Under the rear cross member of an agricultural drone sits a small potted cable hub, glued to the flat underside, and it needs protection from knocks and the direct jet of a hose. Measured from the hub's centre on that surface, the hub is 26 mm fore and aft, 32 mm across and 12 mm deep. It has two sealed sockets at the front and two at the rear, for cables of 3 to 4 mm, all standing out 1.5 mm and within 11 mm of the centreline and 9 mm of the surface. The member is 52 mm wide and has M4 threads 34.5 mm to each side of the centre. The cover carries no load but lives in sun, fertiliser and pesticide spray. One goes on each of 1,000 aircraft a year.

The job is a light hood that keeps its strength in sunlight, so I mould it in ASA with a 2 mm wall. It is 40 x 48 mm at the rim and 22 mm deep, which clears the hub all round. Between the sockets and the wall only about 3 mm are left, so the plugs stand out through notches.

An ear at each end, 2.2 mm thick, reaches the two M4 threads. The front and rear walls each have a notch 25 mm wide and 10 mm deep for the plugs and cables. Both notches open at the rim, so the cover fits over a wired hub and the mould needs no slides. The walls lean 6° and the outer floor edge is rounded by 4.5 mm, which helps it release.

The cover stops a jet from the sides, and from below all but what passes the drain. It doesn't stop one from straight ahead or behind: that passes the notches and strikes the plugs. A wall there would bar the plugs' way out, so the cover alone misses its need, and the seals must meet it. I ask the hub's designer for this: every socket, with its plug or a blanking cap, must be rated IPX6, against strong jets.

The floor has a 5 mm drain in its middle. Without it, water that gets past the notches can stand 10 mm deep below them, with the hub 2 mm in it and the sockets 1 mm above it. The potting protects the hub, but not the plugs when the water splashes about in flight. A jet straight up through the drain strikes only the potting; a slanting one can reach the plugs, and there too the seals must stop it. A plain core pin forms the hole without a slide.

The part in FreeCAD (millimetres):

```python
"""Tail cover. A small hood over the bus hub, with an ear at each end.

The origin is the hub's centre on the member's underside; X points aft and Z down.
"""

import FreeCAD as App
import Part
from FreeCAD import Vector
from math import pi, radians, tan

Z = Vector(0, 0, 1)
CLEAR = {3: 3.4, 4: 4.5, 5: 5.5, 6: 6.6, 8: 9}  # ISO 273 medium


def rect(x0, x1, y0, y1, z, radius=0):
    """A closed rectangular wire at z, with round corners if asked."""
    if not radius:
        points = [(x0, y0), (x1, y0), (x1, y1), (x0, y1), (x0, y0)]
        return Part.makePolygon([Vector(x, y, z) for x, y in points])
    centres = [
        (x1 - radius, y1 - radius),
        (x0 + radius, y1 - radius),
        (x0 + radius, y0 + radius),
        (x1 - radius, y0 + radius),
    ]
    arcs = [
        Part.ArcOfCircle(Part.Circle(Vector(x, y, z), Z, radius), i * pi / 2, (i + 1) * pi / 2)
        for i, (x, y) in enumerate(centres)
    ]
    edges = []
    for a, b in zip(arcs, arcs[1:] + arcs[:1]):
        edges += [a.toShape(), Part.LineSegment(a.EndPoint, b.StartPoint).toShape()]
    return Part.Wire(edges)


def lean(height, angle):
    return height * tan(radians(angle))


def block(x0, x1, y0, y1, z0, z1, radius=0, taper=0):
    """A rectangle at z0, raised to z1 with draft."""
    d = lean(z1 - z0, taper)
    bottom = rect(x0, x1, y0, y1, z0, radius)
    top = rect(x0 + d, x1 - d, y0 + d, y1 - d, z1, radius - d if radius else 0)
    return Part.makeLoft([bottom, top], True, True)


def peg(at, along, d, length, taper=0):
    """A round boss or cored hole that starts d across."""
    if taper:
        return Part.makeCone(d / 2, d / 2 - lean(length, taper), length, at, along)
    return Part.makeCylinder(d / 2, length, at, along)


MEMBER_SCREWS = (-100, -34, 34, 100)
RELIEF_Y = (69, MEMBER_SCREWS[-1])
SHELL_WALL = 2.2
TAIL_SPAN = RELIEF_Y[0] / 2  # from the cover's middle to its screws
TAIL_COVER, TAIL_WALL = (20, 24, 22), 2
TAIL_COVER_SCREWS = [(0, s * TAIL_SPAN) for s in (1, -1)]
DRAIN_D = 5  # lets out the water that gets past the notches


def tail_cover_body(inset):
    w, half, deep = TAIL_COVER
    w, half, deep = w - inset, half - inset, deep - inset
    body = block(-w, w, -half, half, 0, deep, 8 - inset, 6)
    rim = [e for e in body.Edges if e.CenterOfMass.z > deep - 0.01]
    return body.makeFillet(4.5 - inset, rim)


def tail_notches():
    return [block(*sorted((s * 10, s * 34)), -12.5, 12.5, 0, 10, taper=5) for s in (1, -1)]


part = block(-7, 7, -TAIL_SPAN - 6, TAIL_SPAN + 6, 0, SHELL_WALL, 5, 3)
part = part.fuse(tail_cover_body(0)).removeSplitter()
part = part.cut([tail_cover_body(TAIL_WALL)] + tail_notches())
for x, y in TAIL_COVER_SCREWS:
    part = part.cut(peg(Vector(x, y, 0), Z, CLEAR[4], SHELL_WALL))
part = part.cut(peg(Vector(0, 0, TAIL_COVER[2] - TAIL_WALL), Z, DRAIN_D, TAIL_WALL, 3))

result = part.removeSplitter()
Part.show(result)
```
